A steel spring presses two contact bridges apart, but the bridges belong to different circuits. Design the piece that seats the spring on the lower bridge and insulates it.

Datum is the lower bridge's top face. The upper bridge's underside is 5.6 mm above it at rest and comes down to 4.4 mm at full stroke. The spring is 2.7 mm outside, 6.3 mm long when free, 0.85 N/mm, and should press with 1.6 to 2 N at rest. Everything stands in a plunger pocket 5 mm wide. The piece must sit flat. Keep at least 3 mm from bridge to spring round the insulation, for a 4 kV impulse at 240 V, up to +70 °C and near small arcs. 40,000 a year.

A flat washer would insulate only through its thickness, with a short path round its edge, so the piece is a cup. It is moulded in flame-retardant PBT-GF30.

It is 4.6 mm across, which leaves 0.2 mm each side in the pocket, and 3.2 mm high, which clears the upper bridge by 1.2 mm at full stroke. The path from bridge to spring runs 3.2 mm up the wall and 0.8 mm over the rim: 4 mm. The bore is 3 mm at its mouth, so the spring stands free.

The floor is 1.4 mm thick. The spring is then 5.6 − 1.4 = 4.2 mm long and presses with 2.1 × 0.85 = 1.8 N. Under the floor a dimple 0.6 mm deep hides the gate's stub, which would otherwise make the cup rock on the bridge.

The model, in OpenSCAD:

```openscad
// Spring cup. Keeps the steel contact spring from joining the NC and NO circuits.

$fn = 96;

SLIGHT = 0.6;
CUP_D = 4.6;
CUP_H = 3.2;
CUP_WALL = 0.8;
DIMPLE_D = 2.2;
DIMPLE_H = 0.6;
CUP_FLOOR = CUP_WALL + DIMPLE_H;

function slope(height, draft) = abs(height) * tan(draft);

module cup() {
    rotate_extrude()
        polygon([
            [0, CUP_FLOOR],
            [CUP_D / 2 - CUP_WALL - slope(CUP_H - CUP_FLOOR, SLIGHT), CUP_FLOOR],
            [CUP_D / 2 - CUP_WALL, CUP_H],
            [CUP_D / 2, CUP_H],
            [CUP_D / 2 - slope(CUP_H, SLIGHT), 0],
            [DIMPLE_D / 2, 0],  // keeps the gate's vestige off the bridge
            [DIMPLE_D / 2 - slope(DIMPLE_H, 30), DIMPLE_H],
            [0, DIMPLE_H],
        ]);
}

cup();
```
